Heat-sink half of an optical module's shell. Datum: x back from a plane 0.15 ahead of the nose, y from the centreline, z from the heat-sink face; mm.
- Other half: joint at z 3, shielded.
- Cage: 18.35 wide, flat at z 0, tip x 72; stop face x 67.8, recess at least 10.6 x 1.2; shoulders x 38.2, 125 N pull.
- Card: underside z 5.25 ±0.1, 16.4 wide behind x 54.3 but notched round the screws, 12.7 from x 28.5 to 54.3, 6.9 ahead of that; connector enters behind x 63.7.
- Two chips, 5 x 5, at x 51.8, y ±2.75, faces z 4.25; 2.6 W through a soft pad.
- Port moulding: 14.4 wide, down to z −0.05, ends x 11.9. Gasket wall x 13.2. Ferrule 6.4 x 2.5, centre z 4.7.
- Springs: diameter 1.6, y ±7.15, z 2.1, x 14.6–23.1.
- Open handle rests at z 2.9, x 1.85–2.8. Slide arms (0.4 thick) outside, z 1.9–7.
- M1.6 screws: x 59.25, y ±7.45, threads here; x 14.9, y ±4.75, heads here.
- 100,000 yearly; 0–70 °C.

Heat and the cage's stop shape this half. It is hot-chamber zinc, nickel plated, and stays a solid 3 mm thick under the chips. That leaves 1.25 mm for the soft pad. In front of and behind them the floor is cored down to 1 mm.

The stop recess is 11 mm wide and 1.5 mm deep, which clears the cage's tab. Posts and a rear bar reach up to z = 5.15, just touching the thickest card. That leaves nothing for the scatter of the two castings, a few hundredths of a millimetre, so such a card can hold the joint open. Posts and bar must come down by 0.1 mm, to z = 5.05.

Grooves 0.8 mm wide and 0.56 mm deep take a shielding bead along each side. A low saddle under the ferrule closes most of the gap left below it in the gasket wall. Under the port the chin is only about 0.6 mm thick, which zinc still fills.

The rear screw holes are cored right through, giving the thread nearly the full thickness. The nose screws sit in countersinks, and the studs are left out round them.

CAD program (FreeCAD, mm):

```python
"""Base. The heat-sink half, screwed to the cover at both ends."""

import math

import FreeCAD as App
import Part
from FreeCAD import Vector

SIDE = 18.35 / 2
TIP = 72
STOP_X, STOP_HALF, STOP_DEPTH = TIP - 4.2, 5.5, 1.5  # recess for the cage's stop
SHOULDER = STOP_X - 29.6
CARD_HALF = 8.2
CARD_Z = 5.25
SEAM, FRONT, NOSE_END, REAR, EDGE_R = 3, 0.15, 19.2, 63.7, 0.2
DRAFT, FACE_LEAN, CORNER_R, FLOOR_R = 2, 0.1, 0.5, 0.3
CAM_WALL = 2.8
MOUTH_SIDE = 8
CHIN = -0.7
BELLY = -1.3
RIB_X = 7.2
STUD_PITCH, STUD_FOOT, STUD_TIP, STUD_ROWS = 2, 1.15, 0.65, 9
STUD_XS = [10.1 + i * STUD_PITCH for i in range(5)]
STUD_TOP = 10
FIN_FLOOR = -0.35
FIN_TOP = -1.6
SCREW_X = 59.25
SCREW_Y = 7.45
SCREW_D = 1.6
SCREW_HEAD = 2.5
SCREW_RIM = 0.2
SCREWS = [(SCREW_X, -SCREW_Y), (SCREW_X, SCREW_Y)]
NOSE_SCREW_X = 14.9
NOSE_SCREW_Y = 4.75
NOSE_SCREW_Z = 0.3
PILOT_D = 1.45
PILOT_DRAFT = 0.75
NOSE_SCREWS = [(NOSE_SCREW_X, -NOSE_SCREW_Y), (NOSE_SCREW_X, NOSE_SCREW_Y)]
FLOOR = 1
CHANNEL_X = 19.8
CHANNEL_HALF = 3.7
BAY_X = 28
BAY_END = 62.7
POST_X = 36
POST_END = 38
POST_Y = 5.5
CLAMP_Y = 7
LANE_RELIEF = 0.3
CARD_SCATTER = 0.1
BEAD_D, BEAD_SQUEEZE, BEAD_GROOVE, BEAD_X, BEAD_END, BEAD_IN, BEAD_OUT, BEAD_KNEE = 0.7, 0.14, 0.8, 16.5, 53.5, 4.45, 6.85, 25.3
PLAY = 0.1
SLIDE_T = 0.4
STROKE = 1.4
TRAVEL = STROKE + 0.3
TRACK = SIDE - SLIDE_T - PLAY  # the face that the slide runs on
ARM_LOW = 1.9
ARM_HIGH = 7
ARM_KNEE = 30
RAMP_ROOT = 37.9
POCKET_Y = 7.7
LEAD_OUT, LEAD_DEPTH = 0.4, 0.25  # the shoulders' chamfer sheds a flap that the ramp leaves short of flush
EAR_LOW = 0.5
PIVOT_X, PIVOT_Z = 1.4, 4.3
SPRING_TAB_X = 23.1
SPRING_TAB_END = 24.4
SPRING_D = 1.6
SPRING_L = 8.5
SPRING_Y = 7.15
SPRING_Z = 2.1
CRADLE_HALF = SPRING_D / 2 + 0.07
CRADLE_SEAT = 0.8
CRADLE_RIB = 0.7
CRADLE_RIB_X = 16.6
SPRING_X = SPRING_TAB_X - SPRING_L
HUB = CAM_WALL - PIVOT_X  # the bail's sizes count from its pivot
LEG_REAR = 0.35
AXIS_Z = 4.7
CATCH_X = 2.1
ROOT_X = 10.7
SOCKET_END = 11.9
SOCKET_LOW = -4.75
SOCKET_HIGH = 3.4
FERRULE_X = CATCH_X + 8.3
FERRULE_L = 8
FERRULE_W = 6.4
FERRULE_H = 2.5
FERRULE_END = FERRULE_X + FERRULE_L
GASKET_RIM = 1.5
BULKHEAD_X = 13.2
BULKHEAD_END = 14.3
PORT_HALF = 7.4
BOARD_NARROW = 6.35
CHIP_X = 51.8
PAD = (5, 11, 1.5)


def span(x0, x1, half, y=0, r=0):
    """The corners of a rectangle from x0 to x1."""
    return [(x0, y - half, r), (x1, y - half, r), (x1, y + half, r), (x0, y + half, r)]


def both_sides(points):
    """A half outline and its mirror image about the sketch's x."""
    return [(x, -y, *r) for x, y, *r in points] + points[::-1]


def both_ends(points):
    """A half outline and its mirror image about the sketch's y."""
    return points + [(-x, y, *r) for x, y, *r in points[::-1]]


def corners(points, z=0):
    """Each corner with its radius and the directions of the two sides that leave it."""
    spots = [Vector(p[0], p[1], z) for p in points]
    for i, p in enumerate(points):
        back = (spots[i - 1] - spots[i]).normalize()
        ahead = (spots[(i + 1) % len(spots)] - spots[i]).normalize()
        yield spots[i], p[2] if len(p) > 2 else 0, back, ahead


def outline(points, z):
    """The edges of a polygon; a third number rounds that corner."""
    arcs = []
    for spot, r, back, ahead in corners(points, z):
        half = back.getAngle(ahead) / 2
        reach = r / math.tan(half)
        middle = spot + (back + ahead).normalize() * (r / math.sin(half) - r)
        arcs.append((r, spot + back * reach, middle, spot + ahead * reach))
    edges = []
    for (r, start, middle, end), following in zip(arcs, arcs[1:] + arcs[:1]):
        if r:
            edges.append(Part.Arc(start, middle, end).toShape())
        edges.append(Part.makeLine(end, following[1]))
    return edges


def inset(points, distance):
    """An anticlockwise outline, moved inwards; its arcs keep their centres."""
    moved = []
    for spot, r, back, ahead in corners(points):
        d = distance if ahead.cross(back).z > 0 else -distance
        spot = spot + (back + ahead).normalize() * (d / math.sin(back.getAngle(ahead) / 2))
        moved.append((spot.x, spot.y, r - d if r else 0))
    return moved


def prism(z, points, depth, taper=0, end_r=0):
    """A boss or pocket from the height z, which narrows by its draft away from there."""
    foot = outline(points, z)
    base = Part.Face(Part.Wire(foot))
    if not taper:
        return base.extrude(Vector(0, 0, depth))
    end = outline(inset(points, abs(depth) * math.tan(math.radians(taper))), z + depth)
    faces = [base, Part.Face(Part.Wire(end))]
    for a, b in zip(foot, end):
        a0, a1 = a.valueAt(a.FirstParameter), a.valueAt(a.LastParameter)
        b0, b1 = b.valueAt(b.FirstParameter), b.valueAt(b.LastParameter)
        if isinstance(a.Curve, Part.Circle):
            angle = math.degrees(a.LastParameter - a.FirstParameter)
            faces.append(Part.makeLine(a0, b0).revolve(a.Curve.Center, a.Curve.Axis, angle))
        else:
            faces.append(Part.Face(Part.makePolygon([a0, a1, b1, b0, a0])))
    p = Part.Solid(Part.Shell(faces))
    if end_r:
        p = p.makeFillet(end_r, [e for e in p.Edges if abs(e.CenterOfMass.z - z - depth) < 0.01])
    return p


def studs(xs, floor, top):
    """The side view of rows of studs."""
    return [p for x in xs for p in ((x - STUD_FOOT / 2, floor), (x - STUD_TIP / 2, top), (x + STUD_TIP / 2, top), (x + STUD_FOOT / 2, floor))]


def cut_stud_grooves(body, x, floor, top):
    """Lengthwise grooves part the rows into studs."""
    section = both_ends([((STUD_PITCH - STUD_FOOT) / 2, floor), ((STUD_PITCH - STUD_TIP) / 2, top)])
    wire = Part.makePolygon([Vector(x, y, z) for y, z in section + section[:1]])
    groove = Part.Face(wire).extrude(Vector(NOSE_END - x, 0, 0))
    for i in range(STUD_ROWS - 1):
        body = body.cut(groove.translated(Vector(0, (i - (STUD_ROWS - 2) / 2) * STUD_PITCH, 0)))
    return body


def cut_sides(body, points, low, high):
    """The same recess in both sides of the body."""
    for side in (-1, 1):
        body = body.cut(prism(low, [(x, side * y, *r) for x, y, *r in points], high - low))
    return body


def cut_latch_tracks(body):
    """Room for bail and slide; the deep end of each arm's recess is the pocket for the cage's flap."""
    out = SIDE + 1
    body = cut_sides(body, [(-1, MOUTH_SIDE), (CAM_WALL, MOUTH_SIDE), (CAM_WALL, TRACK), (RIB_X, TRACK), (RIB_X, out), (-1, out)], FIN_TOP, STUD_TOP)
    return cut_sides(body, [(RIB_X, TRACK), (ARM_KNEE - TRAVEL, TRACK), (RAMP_ROOT - TRAVEL, POCKET_Y), (SHOULDER, POCKET_Y), (SHOULDER, SIDE - LEAD_DEPTH),
                            (SHOULDER + LEAD_OUT, SIDE), (SHOULDER + LEAD_OUT, out), (RIB_X, out)], ARM_LOW - PLAY, ARM_HIGH + PLAY)


def pilots(points, depth):
    """Core pins down from the seam, for screws that form their own thread."""
    end_r = PILOT_D / 2 - depth * math.tan(math.radians(PILOT_DRAFT))
    return [Part.makeCone(PILOT_D / 2, end_r, depth, Vector(x, y, SEAM), Vector(0, 0, -1)) for x, y in points]


def cut_screw_seats(body, z, points):
    """Countersinks from below, whose screws lie with their tops at the height z."""
    for x, y in points:
        seat = Vector(x, y, z + SCREW_RIM)
        body = body.cut(Part.makeCylinder(SCREW_HEAD / 2 + PLAY / 2, 2, seat, Vector(0, 0, -1)))
        body = body.cut(Part.makeCone(SCREW_HEAD / 2, 0, SCREW_HEAD / 2, seat))
        body = body.cut(Part.makeCylinder((SCREW_D + 0.2) / 2, STUD_TOP, seat))
    return body


def bead_groove(side):
    """The seam gasket runs from the nose screw, inside the spring, to the rear screw."""
    half = BEAD_GROOVE / 2
    miter = half * math.tan(math.radians(45 / 2))
    tight, loose = 1.5 * BEAD_GROOVE - half, 1.5 * BEAD_GROOVE + half
    start, end, knee = BEAD_X - PLAY, BEAD_END + PLAY, BEAD_KNEE + BEAD_OUT - BEAD_IN
    points = [(start, BEAD_IN - half, 0), (BEAD_KNEE + miter, BEAD_IN - half, loose), (knee + miter, BEAD_OUT - half, tight), (end, BEAD_OUT - half, 0),
              (end, BEAD_OUT + half, 0), (knee - miter, BEAD_OUT + half, loose), (BEAD_KNEE - miter, BEAD_IN + half, tight), (start, BEAD_IN + half, 0)]
    return prism(SEAM, [(x, side * y, r) for x, y, r in points], BEAD_SQUEEZE - BEAD_D)


def base_pockets():
    """The inside of the base; it stays solid under the retimers' pad."""
    r, wide, narrow, inner, front = CORNER_R, POST_Y - 0.1, CHANNEL_HALF - 0.3, SPRING_Y - CRADLE_HALF - PLAY, SPRING_X - CRADLE_SEAT - 0.45
    out = SIDE + 1
    pockets = [
        prism(SEAM, span(-1, SOCKET_END + 0.2, PORT_HALF), AXIS_Z + SOCKET_LOW - 0.03 - SEAM, DRAFT),
        prism(SEAM, span(-1, BULKHEAD_X, FERRULE_W / 2 + GASKET_RIM + 0.7), AXIS_Z - SOCKET_HIGH - PLAY / 2 - SEAM, DRAFT),  # gasket
        prism(SEAM, span(ROOT_X - 1.5, SOCKET_END, 1.5, r=r), AXIS_Z + SOCKET_LOW - 0.25 - SEAM, DRAFT),  # clears the receptacle's gate mark
    ]
    for points in (span(BULKHEAD_END + 0.4, FERRULE_END - 0.5, NOSE_SCREW_Y - SCREW_HEAD + 0.4, r=r),  # the rib behind it shuts the keeper in
                   both_sides([(CHANNEL_X, narrow, r), (BAY_X, narrow, r), (BAY_X, wide, r), (CHIP_X - PAD[0] / 2 - 0.5, wide, r)]),
                   span(CHIP_X + PAD[0] / 2 + 0.5, BAY_END - 0.2, wide, r=r)):
        pockets.append(prism(SEAM, points, FLOOR - SEAM, DRAFT, end_r=FLOOR_R))
    for s in (-1, 1):
        for x, y in ((front, inner), (CRADLE_RIB_X - 0.4, inner - CRADLE_RIB)):  # cradle
            pockets.append(prism(SEAM, span(x, SPRING_TAB_END + 0.4, (out - y) / 2, y=s * (out + y) / 2), ARM_LOW - PLAY - SEAM, DRAFT))
        pockets.append(prism(SEAM, span(SPRING_X - 0.4, SPRING_TAB_X + 0.4, CRADLE_HALF + 0.05, y=s * SPRING_Y), SPRING_Z - SPRING_D / 2 - PLAY - SEAM, DRAFT))
        pockets.append(bead_groove(s))
    pockets.extend(pilots(SCREWS, SEAM))
    return pockets


under = CARD_Z - CARD_SCATTER  # its seats just touch the thickest board, with nothing left for the castings' scatter
profile = [(FRONT, SEAM), (FRONT + FACE_LEAN, CHIN), (CAM_WALL - 0.3, CHIN), (CAM_WALL + 0.3, BELLY), (RIB_X, BELLY), (RIB_X, FIN_TOP),
           (STUD_XS[0] + STUD_TIP / 2, FIN_TOP), (STUD_XS[0] + STUD_FOOT / 2, FIN_TOP + 0.45), *studs(STUD_XS[1:], FIN_FLOOR, FIN_TOP)[1:-1], (NOSE_END, 0),
           (TIP - FACE_LEAN, 0, CORNER_R), (TIP, SEAM)]
body = prism(-SIDE, profile, 2 * SIDE).rotated(Vector(0, 0, 0), Vector(1, 0, 0), 90)
body = body.makeFillet(EDGE_R, [e for e in body.Edges if abs(e.CenterOfMass.z) < 0.01 and abs(abs(e.CenterOfMass.y) - SIDE) < 0.01])
body = cut_latch_tracks(body).removeSplitter()
body = body.makeFillet(CORNER_R, [e for e in body.Edges if abs(e.CenterOfMass.x - RIB_X) < 0.01 and abs(e.CenterOfMass.z - ARM_LOW + PLAY) < 0.01])
body = cut_stud_grooves(body, STUD_XS[1] + STUD_PITCH / 2, FIN_FLOOR, FIN_TOP)
body = cut_sides(body, span(STUD_XS[2] - STUD_PITCH / 2, STUD_XS[3] + STUD_PITCH / 2, STUD_PITCH, y=2.5 * STUD_PITCH), FIN_TOP, FIN_FLOOR)  # no studs round the nose screws
body = body.removeSplitter()
for pocket in base_pockets():
    body = body.cut(pocket)
body = cut_screw_seats(body, NOSE_SCREW_Z, NOSE_SCREWS)
body = body.cut(prism(0, span(STOP_X, TIP + 1, STOP_HALF), STOP_DEPTH, DRAFT))
body = body.removeSplitter()
body = body.fuse(prism(SEAM, span(BULKHEAD_X, BULKHEAD_END, FERRULE_W / 2 - 0.1), AXIS_Z - FERRULE_H / 2 - PLAY - SEAM, DRAFT))  # ferrule's saddle
body = body.fuse(prism(SEAM, span(BAY_END - 0.2, REAR, CARD_HALF), under - SEAM, DRAFT))
body = body.cut(prism(CARD_Z, span(BAY_END - 1, REAR + 1, CLAMP_Y), -LANE_RELIEF))
for s in (-1, 1):  # posts under the board, and ledges on which the bail's heels stop
    body = body.fuse(prism(SEAM, span(POST_X, POST_END, (BOARD_NARROW - POST_Y) / 2, y=s * (BOARD_NARROW + POST_Y) / 2), under - SEAM, DRAFT))
    body = body.fuse(prism(EAR_LOW, span(PIVOT_X + LEG_REAR + PLAY, CAM_WALL, (TRACK - MOUTH_SIDE) / 2, y=s * (TRACK + MOUTH_SIDE) / 2), PIVOT_Z - HUB - EAR_LOW))

result = body.removeSplitter()
Part.show(result)
```
